The electrical cabinet on the back of a coil inserting machine needs a door. The machine stands in a workshop with dust and oil mist. Datum: middle of the doorway, in the cabinet's outer face; x to the hinge side, y up.

- Close a doorway 582 wide and 1,170 high, flush with the outer face, without rubbing its edges.
- Press all round on a sponge strip 3 thick and 12 wide. Its face lies 15.2 behind the datum face; its outer edge follows the doorway.
- Hang on two surface hinges with their axis at x = 290, 6.5 in front of the face. Each takes M5 countersunk screws at x = 273; they sit at y = ±412 and ±448.
- Take a quarter-turn lock with an M22 barrel. Its tongue is 19 wide, reaches 42 from the axis, and catches behind a steel ledge whose inner edge is at x = -275.
- Open 180 degrees by hand.
- 60 a year.

The door has to seal a large opening and hang from two hinges, so I make it a shallow pan: 2.28 mm DC01, laser-cut, with a flange folded back on all four sides, then powder-coated. At 576 x 1,164 it leaves 3 mm all round.

The flanges stiffen the sheet and also do the sealing. They are 16 deep and the strip starts at 15.2, so their edges sink in 0.8 mm. The bends have an inside radius of one thickness, and the corners are relieved so that the flanges fold without tearing. Left open, that relief is a notch 4.6 mm square through the face at each corner, which opens inside the strip and lets dust and oil mist past it. So I have all four corners welded shut over the full depth of the flanges and ground flush before coating. The notch is twice as wide as the sheet is thick, so the weld is laid against a copper backing bar. The program shows the door as folded, before this weld.

The door weighs about 13 kg, which pulls on the upper hinge with 13 x 9.81 x 290 / 860 = 43 N. An M5 thread in the sheet would have under three turns, so the four hinge holes are 7 mm, for the pilots of weld nuts.

The 22.3 lock hole is at x = -259. There the tongue reaches 26 mm past the ledge's inner edge, and clears it by 6.5 mm when turned upright.

Coated hinges are no sure path to earth: a loose live wire could make the door live. So I have an M5 earthing stud welded to the inside at x = 240, y = 60 before coating, its collar left bare, for a 2.5 mm² flexible lead to the cabinet.

The part in build123d (millimetres):

```python
"""Cabinet door."""

import math
from build123d import *

Z = Vector(0, 0, 1)
ADD = Mode.ADD
CUT = Mode.SUBTRACT


def tan(angle):
    return math.tan(math.radians(angle))


def both(half, middle=0):
    return middle - half, middle + half


def rect(xs, ys, r=0):
    return [(xs[0], ys[0], r), (xs[1], ys[0], r), (xs[1], ys[1], r), (xs[0], ys[1], r)]


def level(points, z):
    return [(x, y, z) for x, y in points]


def spot(point, way=Z, across=None):
    """A place whose z points that way, and whose x points across."""
    return Location(Plane(point, x_dir=across, z_dir=way))


SHEET = 2.28
WIDTH = 660
DOOR_DEPTH = 16
DOOR_GAP = 3
HINGE_GAP = 2
HINGE_HOLE_X = 17
HINGE_HOLE_Y = 18
WELD_NUT_HOLE = 7  # DIN 929 M5
CABINET_TOP = 1435
CABINET_HEEL = 185
CABINET_RIM = 40
CABINET_DOOR_W, CABINET_DOOR_H = WIDTH - 2 * CABINET_RIM - 4, CABINET_TOP - CABINET_HEEL - 2 * CABINET_RIM - 2 * DOOR_GAP
CABINET_HINGE_X, CABINET_HINGE_Y, CABINET_LATCH_X = CABINET_DOOR_W / 2 + HINGE_GAP, both(430), CABINET_DOOR_W / 2 - 29


def sketch(corners):
    """A face through (x, y) or (x, y, radius) corners."""
    with BuildSketch(mode=Mode.PRIVATE) as face:
        Polygon(*[c[:2] for c in corners], align=None)
        for x, y, radius in (c for c in corners if len(c) > 2 and c[2]):
            fillet(face.vertices().sort_by_distance((x, y, 0))[0], radius)
    return face.sketch


def raise_face(face, start, end, plane=Plane.XY, mode=ADD):
    extrude(plane.offset(start) * face, end - start, dir=plane.z_dir, mode=mode)


def prism(corners, start, end, plane=Plane.XY, mode=ADD):
    raise_face(sketch(corners), start, end, plane, mode)


def peg(d, points, way, length, mode=ADD):
    with Locations(*[spot(p, way) for p in points]):
        Cylinder(d / 2, length, align=(Align.CENTER, Align.CENTER, Align.MIN), mode=mode)


def rod(d, start, end, at=((0, 0),), mode=ADD):
    peg(d, level(at, start), Z, end - start, mode)


def bore(d, start, end, at=((0, 0),)):
    rod(d, start, end, at, CUT)


def turn_at(before, corner, after):
    """The unit step to the left at a mitred corner, and the angle turned there."""
    a, b = (Vector(*corner[:2]) - Vector(*before[:2])).normalized(), (Vector(*after[:2]) - Vector(*corner[:2])).normalized()
    return Z.cross(a + b) / (1 + a.dot(b)), math.degrees(math.atan2(a.cross(b).Z, a.dot(b)))


def corner_turns(corners):
    return [turn_at(corners[k - 1], c, corners[(k + 1) % len(corners)]) for k, c in enumerate(corners)]


def inset(corners, by):
    """An anticlockwise outline, moved inward."""
    return [(c[0] + step.X * by, c[1] + step.Y * by) for c, (step, _) in zip(corners, corner_turns(corners))]


def pan(corners, t, depth):
    """Sheet with its outer face on z = 0 and a flange folded down from each edge; the corners are relieved."""
    flat, turns = inset(corners, 2 * t), corner_turns(corners)
    prism(flat, -t, 0)
    for k in range(len(flat)):
        start, end = Vector(*flat[k - 1]), Vector(*flat[k])
        edge, length = Plane(end, x_dir=(end - start).cross(Z), z_dir=start - end), (end - start).length
        prism([(-0.5, 0), (2 * t, 0, 2 * t), (2 * t, -depth), (t, -depth), (t, -t, t), (-0.5, -t)], 0, length, edge)
        prism(rect((t, 2 * t), (-depth, -2.5 * t)), 0.2 - t * tan(turns[k][1] / 2), length + t * tan(turns[k - 1][1] / 2) - 0.2, edge)


def hinge_holes(x, ys):
    return [(x, y) for middle in ys for y in both(HINGE_HOLE_Y, middle)]


with BuildPart() as door:
    pan(rect(both(CABINET_DOOR_W / 2), both(CABINET_DOOR_H / 2)), SHEET, DOOR_DEPTH)  # as folded; the corners are then welded shut and ground flush
    bore(WELD_NUT_HOLE, -SHEET, 0, hinge_holes(CABINET_HINGE_X - HINGE_HOLE_X, CABINET_HINGE_Y))
    bore(22.3, -SHEET, 0, [(-CABINET_LATCH_X, 0)])
    # an M5 earthing stud is welded to the inside at (240, 60) before coating

result = door.part
```
